- Top of a welded stand for a robot arm; 1,000 a year.
- Datum: the robot's turning axis, x forward.
- Robot feet: four, centred on a 400 mm radius at 45° to the axes. Each foot covers up to 87 mm from its centre.
- Each foot has two M24 screws on that radius, 7.5° to either side of its centre. They reach 32 mm below the foot.
- Two 20 mm dowels, 40 mm long, at 45° and 225° on the same radius, half their length in each piece.
- Below: four upright 12 mm walls, welded on, forming a box 790 mm square outside, centred at x = −35.
- Load: 20 kN m of tilt in any direction.
- The four feet must stand in one plane after welding. The mill cannot cover a metre in one setting.
- Dry hall with dust and splashes.

Tilt over a diagonal pulls one foot with 20 / 0.8 = 25 kN. The foot's centre lies inside the box, about 100 mm from the side wall. If a 180 mm strip carried that pull alone as a cantilever, a 39 mm plate would see about 55 MPa. S235 takes this and welds well.

I use 40 mm plate, plasma-cut to 870 × 1,000 mm. It overhangs the walls by at least 30 mm, which leaves room for the fillet welds. Its thickness also gives the M24 screws their full 32 mm of thread without nuts inside a closed box.

Welding warps the plate, so four round seats of 180 mm are faced 1 mm deep afterwards, and the dowel holes are reamed then too. Small separate seats can be machined in two halves. The two dowel holes then fall in different settings, 800 mm apart, and their distance can be 0.1 mm out. Two round holes would give nothing, and the robot might not go down over both dowels. So the hole at 225° is a slot 20 mm wide, 21 mm long toward the other dowel and 22 mm deep, which gives 0.5 mm each way. A slot can't grip its dowel, so I ask the designer of the robot's base to have that one pressed 20 mm deep into the foot. The plate also has two M12 threads in its front edge and four holes for clamping it on the mill.

No hole lies over the walls, so their welds run whole. A 100 mm hole over a side wall, reaching 1 mm into the box, would take away 67 mm of that wall's outer weld beside a foot and let splashes in, and the brief asks for none.

The model, in CadQuery:

```python
"""Pedestal top."""

import math
import cadquery as cq

SLOT_TRAVEL = 0.5  # of a dowel in its slot, each way: the places of the holes scatter
PITCH = {3: 0.5, 4: 0.7, 5: 0.8, 6: 1, 8: 1.25, 10: 1.5, 12: 1.75, 16: 2, 20: 1.5, 24: 3}  # M20 is a fine thread
TAP_DRILL = {3: 2.5, 4: 3.3, 5: 4.2, 6: 5, 8: 6.8, 10: 8.5, 12: 10.2, 16: 14, 20: 18.5, 24: 21}
FIXTURE_HOLE = 6.6  # for the M6 screws that hold the plate on the mill's table


def polar(r, angle):
    return r * math.cos(math.radians(angle)), r * math.sin(math.radians(angle))


def ring(d, count):
    """A bolt circle whose holes straddle the axes."""
    return [polar(d / 2, (k + 0.5) * 360 / count) for k in range(count)]


def drilled(d, depth, drill, deep):
    """The room of a blind hole down from the origin: d to its depth, then the drill's full diameter and its point."""
    r, core = d / 2, drill / 2
    return (
        cq.Workplane("XZ")
        .polyline([
            (0, 1), (r, 1), (r, -depth), (core, -depth), (core, -deep),
            (0, -deep - core * math.tan(math.radians(20))),
        ])
        .close()
        .revolve(360, (0, 0), (0, 1))
    )


FOOT_BOLTS = [polar(400, 90 * k + a) for k in range(4) for a in (37.5, 52.5)]
FOOT_DOWELS = [polar(400, angle) for angle in (45, 225)]
PEDESTAL_TOP_T = 40
FOOT_SEAT = PEDESTAL_TOP_T - 1  # faced level after welding

# plate with the foot's bolt holes
blank = (
    cq.Workplane("XY", origin=(-460, -500, 0))
    .box(410 + 460, 1000, PEDESTAL_TOP_T, centered=False)
    .edges("|Z")
    .fillet(25)
    .faces(">Z")
    .workplane(origin=(0, 0, PEDESTAL_TOP_T))
    .pushPoints(FOOT_BOLTS)
    .hole(24)
)

# fixture holes and foot seats
part = (
    blank.faces(">Z")
    .workplane(origin=(0, 0, PEDESTAL_TOP_T))
    .pushPoints(ring(400, 4))
    .hole(FIXTURE_HOLE)
    .pushPoints(ring(800, 4))
    .circle(180 / 2)
    .cutBlind(FOOT_SEAT - PEDESTAL_TOP_T)
)

# edge threads
edge_thread = drilled(12, 20, TAP_DRILL[12], 20 + 2 * PITCH[12]).rotate((0, 0, 0), (0, 1, 0), 90)
for y in (-465, 465):
    part = part.cut(edge_thread.translate((410, y, PEDESTAL_TOP_T / 2)))

# dowel
dowel = drilled(20, 20, 20 - 0.25, 20 + 2)
part = part.cut(dowel.translate((*FOOT_DOWELS[0], FOOT_SEAT)))

# dowel slot, milled longer along the line to the other dowel
dowel_slot = (
    cq.Workplane("XY", origin=(*FOOT_DOWELS[1], FOOT_SEAT - 22))
    .slot2D(20 + 2 * SLOT_TRAVEL, 20, 45)
    .extrude(22 + 1)
)  # its dowel is pressed into the robot's foot

result = part.cut(dowel_slot)
```
